A hollow post under a robot's camera head is open on one side and to the rear, where a cable and its plug sit. This part closes the side against rain and knocks; the rear stays open for the cable. From the lower pivot, x to the rear and z up, the side face runs between the corners (-21.5, -4), (-10, -17), (15, -17), (34, 14), (52, 54), (52, 82) and (-21.5, 82), open from z 2 to 62 behind x -13, with M3 threads at (-4, 74) and (29, 74). The front face, at right angles to it, is 48.5 mm wide and has M3 threads 25.5 mm from their common edge at z 16 and 74. That edge has a 1.2 mm chamfer, which makes room for a bend; the camera housings swing less than 1 mm above the post's top, and 100 are needed a year.

Two flat faces at right angles suit one sheet with one bend. I cut 1.5 mm 5052 by laser and fold it round the post's front edge with a 1.5 mm inside radius.

The side leaf follows the post's outline and covers the opening. Its two screws sit above the opening, which leaves its lower end loose. The front leaf cures that: its lower screw, at z 16, holds the fold down there.

The top edge ends at z 81, 1 mm below the post's top. The camera housings pass so close that a cover flush with the post, or standing proud through a bending error, could be struck. All four holes are 3.4 mm, which takes up the tolerance of the bend.

CAD program (FreeCAD, mm):

```python
"""Post cover."""

import math
import FreeCAD as App
import Part
from FreeCAD import Vector

CLEAR = {2.5: 2.9, 3: 3.4, 4: 4.5, 5: 5.5, 6: 6.6, 8: 9}
POST_Y, POST_TOP, POST_FRONT, POST_T = (-13.5, 35), 82, -21.5, 1.5
POST_COVER_TOP = POST_TOP - 1  # the camera cases' lids swing over this edge when they look up
POST = [(POST_FRONT, -4), (-10, -17), (15, -17), (34, 14), (52, 54), (52, POST_TOP), (POST_FRONT, POST_TOP)]
POST_SIDE_SCREWS = [(-4, 74), (29, 74)]
POST_FRONT_SCREWS = [(12, 74), (12, 16)]


def bent(line, thickness, radius, z):
    """The section of a bent sheet: line is its outer face, running anticlockwise."""
    (x, back), (_, y), (end, _) = line
    bend = Vector(x + thickness + radius, y + thickness + radius, z)
    outer = Part.Circle(bend, Vector(0, 0, 1), radius + thickness)
    inner = Part.Circle(bend, Vector(0, 0, 1), radius)
    edges = [
        Part.LineSegment(Vector(x, back, z), Vector(x, bend.y, z)),
        Part.ArcOfCircle(outer, math.pi, 1.5 * math.pi),
        Part.LineSegment(Vector(bend.x, y, z), Vector(end, y, z)),
        Part.LineSegment(Vector(end, y, z), Vector(end, y + thickness, z)),
        Part.LineSegment(Vector(end, y + thickness, z), Vector(bend.x, y + thickness, z)),
        Part.ArcOfCircle(inner, math.pi, 1.5 * math.pi),
        Part.LineSegment(Vector(x + thickness, bend.y, z), Vector(x + thickness, back, z)),
        Part.LineSegment(Vector(x + thickness, back, z), Vector(x, back, z)),
    ]
    return Part.Face(Part.Wire([e.toShape() for e in edges]))


near, front = POST_Y[0] - POST_T, POST_FRONT - POST_T
section = bent([(front, POST_Y[1]), (front, near), (POST[5][0], near)], POST_T, POST_T, POST[1][1])
cover = section.extrude(Vector(0, 0, POST_COVER_TOP - POST[1][1]))

outline = [(front - 1, POST[0][1]), (POST_FRONT + 3, POST[0][1]), *POST[1:6], (front - 1, POST_TOP)]
points = [Vector(x, near - 1, z) for x, z in outline]
side = Part.Face(Part.makePolygon(points + points[:1]))
cover = cover.common(side.extrude(Vector(0, POST_Y[1] - near + 2, 0)))

holes = [Part.makeCylinder(CLEAR[3] / 2, POST_T, Vector(x, near, z), Vector(0, 1, 0)) for x, z in POST_SIDE_SCREWS]
holes += [Part.makeCylinder(CLEAR[3] / 2, POST_T, Vector(front, y, z), Vector(1, 0, 0)) for y, z in POST_FRONT_SCREWS]
cover = cover.cut(holes).removeSplitter()

result = cover
Part.show(result)
```
